- Closes a servo motor's rear and carries bearing, brake and resolver. 6,000 a year; 130 °C; grease mist outside.
- Datum: seam to the main housing; z rearward, y up, angles from x.
- Main housing: 60 mm square, corners recessed 10; bore 55; M2.5 threads at (±25.75, ±15.2); 2 mm dowel at (15, −26), 3 proud.
- Bearing 26 × 8 from z 0.5, floating, 51 N; 1.4 mm wave washer behind.
- Brake: 49.85 across, rear face at z −0.5; M2.5 screws at radius 22, 15°/135°/255°, reaching 6 mm past it.
- Resolver: flange 37 × 3 from z 13.5; M3 clamp screws at radius 21.6, 0°/180°; M3 earth screws at 118°/270°.
- Passing through, radius 21.9: post 9 × 3 at 210°; 3.9 mm necks at 294°/315°.
- Top flat: cable cap, M2 at x ±11.8, z 24.6; wires enter between.
- Shaft ends at z 36.2; cover screws M2.5 at (±15, ±26).

Many seats on one axis, at 6,000 a year, suit a die casting in A380, turned from both ends and then milled and drilled. A front and a rear core meet at a 3 mm shield, which carries the resolver's side and backs the wave washer.

The spigot is 54.96 mm across and 5 mm long, with a groove for a 1.5 mm O-ring. Its 50 mm bore centres the brake. The bearing seat is 26.02 mm, so the outer ring can slide as the shaft warms.

The tie screws' heads sit on the shield in 5 mm pockets, open to the middle. Their holes lie outside the O-ring, so a 0.5 mm copper ring under each head keeps the grease mist out. The post gets an 11 × 5 mm window, and the two necks 4 mm holes. A 14 × 10 mm slot in the top flat lets the wires in.

At 37 mm long, the housing ends 0.8 mm behind the shaft. The rear room's wall is 3.2 to 4 mm thick at the middle of the flats, which leaves draft for the core. Beside the tie screws' pockets, which run out to the rear face, only 1.6 mm is left.

The part in CadQuery (millimetres):

```python
"""Rear housing."""

import math
import cadquery as cq

SIDE = 60
RECESS = 20  # from the axis to the walls of the corner recesses
RECESS_LEAN = 3  # degrees
RECESS_ROOT_R = 5.5
RECESS_LIP_R = 5
SEAM_AT = 124
REAR_L = 37
STOCK = 0.5  # left on cast faces that are machined
GATE_STOCK = 0.8  # the same on the face that carries the gate
RIB_ROOT = 0.6
LEAD = 0.5  # lead-in chamfer
EDGE = 0.3  # small chamfer
PILOT_PLAY = 0.04
CLEAR_M25 = 2.9
O_RING_GROOVE = (1.2, 2)  # deep under the bore, wide
SLOTS = 12
COIL_ANGLES = [(180 + 360 / SLOTS * k) % 360 for k in range(SLOTS)]
PHASE_SPOT = (21.9, COIL_ANGLES[1])  # from the axis, degrees
BRAKE_SPOT = (21.9, 294)
THERMISTOR_SPOT = (21.9, 315)
PHASE_WINDOW = (22.2, 11, 5)  # in the shield: from the axis, long, wide
PROBE_HOLE = 4
SPIGOT_D = 55
SPIGOT_L = 5
O_RING_Z = -2.6
BRAKE_SEAT_Z = -0.5
REAR_BEARING = (10, 26, 8)  # 6000
REAR_SEAT_D = REAR_BEARING[1] + 0.02  # the outer ring slides as the shaft warms
REAR_BEARING_Z = 0.5
WAVE_H = 1.4
SHIELD_Z = REAR_BEARING_Z + REAR_BEARING[2] + WAVE_H
SHIELD_T = 3
TIE = (25.75, 15.2)  # the four M2.5 screws that join the housings
TIE_POCKET = 5
DOWEL = (15, -26)
DOWEL_SLIP = (2.1, 4)  # its hole in the rear housing: diameter, depth
OUTLET_SLOT = (14, 10, 24.5)  # wide, long, middle
OUTLET_CORNER = 3
OUTLET_DEPTH = 5.5
COVER_SCREW = (15, 26)
BRAKE_D = 50
BRAKE_R = 22  # screws, spacers and springs stand in the outer pole
BRAKE_SCREW_ANGLES = (15, 135, 255)
RESOLVER_D = 37
RESOLVER_BODY_D = 34
RESOLVER_FLANGE_T = 3
RESOLVER_Z = 13.5
CLAMP_R = 21.6
CLAMP_RELIEF = (49.2, 0.5)  # the clamps bridge it, from a ledge to the resolver's flange: across, deep
CLAMP_ANGLES = (0, 180)
TAG_ANGLES = (270, 118)  # earth, screens
CAP_AT = 135.5
CAP_SCREW = (11.8, 13.1)  # to each side, behind the cap's front


def polar(r, angle):
    return r * math.cos(math.radians(angle)), r * math.sin(math.radians(angle))


def turned(corners, angle):
    """The corners of an outline, turned about the origin."""
    c, s = polar(1, angle)
    return [(x * c - y * s, x * s + y * c, *rest) for x, y, *rest in corners]


def repeated(corners, count):
    return [p for k in range(count) for p in turned(corners, 360 / count * k)]


def four(x, y):
    return [(x, y), (-x, y), (-x, -y), (x, -y)]


def spot(place):
    """A place (radius, degrees) round the shaft; its x points outward."""
    return cq.Location((*polar(*place), 0), (0, 0, 1), place[1])


def bend(before, corner, after):
    """Where the rounding of a corner starts, passes and ends; a sharp corner is one point."""
    here = cq.Vector(corner[:2])
    if len(corner) == 2:
        return [here]
    a, b = ((cq.Vector(p[:2]) - here).normalized() for p in (before, after))
    half, radius = a.getAngle(b) / 2, corner[2]
    return [here + a * (radius / math.tan(half)), here + (a + b).normalized() * (radius / math.sin(half) - radius), here + b * (radius / math.tan(half))]


def outline(corners, workplane):
    """A closed wire from corners (x, y) or (x, y, radius)."""
    bends = [bend(corners[k - 1], corner, corners[(k + 1) % len(corners)]) for k, corner in enumerate(corners)]
    path = workplane.moveTo(bends[-1][-1].x, bends[-1][-1].y)
    for points in bends:
        path = path.lineTo(points[0].x, points[0].y)
        if len(points) > 1:
            path = path.threePointArc(points[1], points[2])
    return path.close()


def chamfered(profile):
    """A turned profile with each chamfer written out as two points."""
    points = []
    for k, (d, z, *chamfer) in enumerate(profile):
        if not chamfer:
            points.append((d, z))
            continue
        for other in (profile[k - 1], profile[(k + 1) % len(profile)]):
            share = chamfer[0] / math.hypot((other[0] - d) / 2, other[1] - z)
            points.append((d + (other[0] - d) * share, z + (other[1] - z) * share))
    return points


def turned_section(profile):
    return cq.Workplane("XZ").polyline([(d / 2, z) for d, z in chamfered(profile)]).close()


def cast_section(profile):
    return outline([(d / 2, *rest) for d, *rest in profile], cq.Workplane("XZ"))


TOP = cq.Plane((0, SIDE / 2, 0), (-1, 0, 0), (0, 1, 0))  # the upper flat; its y runs to the rear
LIP = RECESS - (SIDE / 2 - RECESS) * math.tan(math.radians(RECESS_LEAN))
BODY_OUTLINE = repeated([(SIDE / 2, LIP, RECESS_LIP_R), (RECESS, RECESS, RECESS_ROOT_R), (LIP, SIDE / 2, RECESS_LIP_R)], 4)
BRAKE_HOLES = [polar(BRAKE_R, a) for a in BRAKE_SCREW_ANGLES]
CLAMP_HOLES = [polar(CLAMP_R, a) for a in CLAMP_ANGLES]
TAG_HOLES = [polar(CLAMP_R, a) for a in TAG_ANGLES]
CAP_HOLES = [(side * CAP_SCREW[0], CAP_SCREW[1]) for side in (1, -1)]


def tapped_hole(d, depth, drill, drilled):
    """Blind tapped hole that runs from z = 0 toward -z."""
    return turned_section([(0, 0), (d, 0), (d, -depth), (drill, -depth), (drill, -drilled), (0, -drilled - 0.3 * drill)]).revolve()


M25_HOLE = (2.5, 7.5, 2.05, 8.5)
CAP_HOLE = (2, 4.5, 1.6, 5.2)


def rib_roots(core, top):
    """The edges of a core that form the inside corners along ribs and bosses, whose tops lie at that height."""
    flanks = core.faces().filter(lambda f: f.geomType() not in ("CONE", "TORUS") and abs(f.normalAt().z) < 0.2)
    return flanks.edges().filter(lambda e: abs(e.Center().z - top) > 0.01)


REAR_SPIGOT = [(SIDE * 1.4, 0), (SPIGOT_D - PILOT_PLAY, 0), (SPIGOT_D - PILOT_PLAY, -SPIGOT_L, LEAD), (BRAKE_D, -SPIGOT_L)]
REAR_FRONT_BORE = [(BRAKE_D + 3, -SPIGOT_L), (BRAKE_D, -SPIGOT_L, 0.3), (BRAKE_D, BRAKE_SEAT_Z), (REAR_SEAT_D, BRAKE_SEAT_Z, LEAD), (REAR_SEAT_D, SHIELD_Z), (20, SHIELD_Z),
                   (20, SHIELD_Z + SHIELD_T + 0.5)]
CLAMP_Z = RESOLVER_Z + RESOLVER_FLANGE_T
RELIEF_Z = CLAMP_Z - CLAMP_RELIEF[1]
REAR_BACK_BORE = [(51.8, CLAMP_Z + 1), (51.8, CLAMP_Z), (CLAMP_RELIEF[0], CLAMP_Z), (CLAMP_RELIEF[0], RELIEF_Z), (RESOLVER_D, RELIEF_Z, EDGE), (RESOLVER_D, RESOLVER_Z),
                  (RESOLVER_BODY_D - 1, RESOLVER_Z)]


def o_ring_groove(bore, z):
    """Floor, from and to of the groove in a spigot that enters that bore."""
    deep, wide = O_RING_GROOVE
    return bore - 2 * deep, z - wide / 2, z + wide / 2


def groove_section(floor, start, end):
    return turned_section([(floor, start), (SIDE, start), (SIDE, end), (floor, end)])


def level(z):
    return cq.Workplane("XY", origin=(0, 0, z))


def rear_skin():
    """The outside of the rear housing as it leaves the die."""
    body = outline(BODY_OUTLINE, level(-GATE_STOCK)).extrude(GATE_STOCK + REAR_L + STOCK)
    spigot = cq.Solid.makeCone(SPIGOT_D / 2 + 0.35, SPIGOT_D / 2 + 0.6, SPIGOT_L + STOCK - GATE_STOCK, cq.Vector(0, 0, -SPIGOT_L - STOCK))
    return body.union(cq.Workplane(obj=spigot))


def rear_cores():
    """The rooms that the front and the rear core leave."""
    start, seat, back, end = -SPIGOT_L - STOCK, BRAKE_SEAT_Z - STOCK, SHIELD_Z + SHIELD_T, REAR_L + STOCK
    ledge, rim = RESOLVER_Z + STOCK, CLAMP_Z + STOCK
    front = cast_section([(0, start), (49.5, start), (48, SHIELD_Z, 0.8), (32, SHIELD_Z, 0.8), (30.8, seat), (25.4, seat), (24.3, SHIELD_Z - STOCK, 0.8), (19.3, SHIELD_Z - STOCK, 0.8),
                          (18.8, back), (0, back)]).revolve() if False else cast_section(
        [(0, start), (49.5, start), (48, SHIELD_Z, 0.8), (32, SHIELD_Z, 0.8), (30.8, seat), (25.4, seat), (24.3, SHIELD_Z - STOCK, 0.8), (19.3, SHIELD_Z - STOCK),
         (18.8, back), (0, back)]).revolve()
    ribs = level(seat).pushPoints([spot((20, a)) for a in BRAKE_SCREW_ANGLES]).rect(11, 5.6).extrude(SHIELD_Z - seat + 0.5, taper=-3)  # ribs for the brake's screws
    front = rib_roots(front.cut(ribs), seat).fillet(RIB_ROOT)

    rear = cast_section([(0, back), (33.4, back, 0.8), (33.7, ledge), (36.2, ledge), (36.5, rim), (40.8, rim), (41.3, back, 0.8), (52, back, 0.8), (53.6, end), (0, end)]).revolve()
    bosses = level(rim).pushPoints([spot((23.5, a)) for a in (*CLAMP_ANGLES, *TAG_ANGLES)]).rect(8, 6).extrude(back - rim - 0.5, taper=-4)  # bosses for the clamps and the tags
    rear = rib_roots(rear.cut(bosses), rim).fillet(RIB_ROOT)
    rear = rear.union(tie_pockets(back + STOCK, TIE_POCKET - 1.8).extrude(end - back - STOCK, taper=-1.9))
    return front, rear


def tie_pockets(z, width):
    """Pockets for the heads of the tie screws, open to the middle."""
    reach = math.hypot(*TIE)
    places = [spot((0.9 * reach, math.degrees(math.atan2(y, x)))) for x, y in four(*TIE)]
    return level(z).pushPoints(places).slot2D(0.2 * reach + width, width)


front_core, rear_core = rear_cores()
housing = (
    rear_skin()
    .cut(front_core)
    .cut(rear_core)
    .cut(turned_section([*REAR_SPIGOT, (BRAKE_D, -10), (SIDE * 1.4, -10)]).revolve())
    .cut(turned_section([*REAR_FRONT_BORE, (0, REAR_FRONT_BORE[-1][1]), (0, -10), (BRAKE_D + 3, -10)]).revolve())
    .cut(turned_section([*REAR_BACK_BORE, (RESOLVER_BODY_D - 1, REAR_BACK_BORE[0][1])]).revolve())
    .cut(groove_section(*o_ring_groove(SPIGOT_D, O_RING_Z)).revolve())
    .cut(level(REAR_L).rect(2 * SIDE, 2 * SIDE).extrude(2 * STOCK))
    .cut(tie_pockets(SHIELD_Z + SHIELD_T, TIE_POCKET).extrude(REAR_L))
    .cut(level(0).pushPoints(four(*TIE)).circle(CLEAR_M25 / 2).extrude(REAR_L))
)
shield_holes = (
    level(SHIELD_Z - 1)
    .pushPoints([*CLAMP_HOLES, *TAG_HOLES])
    .circle(1.5)
    .pushPoints([polar(*THERMISTOR_SPOT), polar(*BRAKE_SPOT)])
    .circle(PROBE_HOLE / 2)
    .pushPoints([spot((PHASE_WINDOW[0], PHASE_SPOT[1]))])
    .slot2D(*PHASE_WINDOW[1:], 90)
    .extrude(10)
)
housing = housing.cut(shield_holes)
for x, y in BRAKE_HOLES:
    housing = housing.cut(tapped_hole(*M25_HOLE).rotate((0, 0, 0), (1, 0, 0), 180).translate((x, y, BRAKE_SEAT_Z)))
housing = housing.cut(level(0).pushPoints([DOWEL]).circle(DOWEL_SLIP[0] / 2).extrude(DOWEL_SLIP[1]))
for x, y in four(*COVER_SCREW):
    housing = housing.cut(tapped_hole(*M25_HOLE).translate((x, y, REAR_L)))
for x, y in CAP_HOLES:
    housing = housing.cut(tapped_hole(*CAP_HOLE).rotate((0, 0, 0), (1, 0, 0), -90).translate(TOP.toWorldCoords((x, CAP_AT - SEAM_AT + y))))
outlet = cq.Workplane(TOP).center(0, OUTLET_SLOT[2]).rect(*OUTLET_SLOT[:2]).extrude(-OUTLET_DEPTH).edges("|Y").fillet(OUTLET_CORNER)
housing = housing.cut(outlet)

result = housing
```
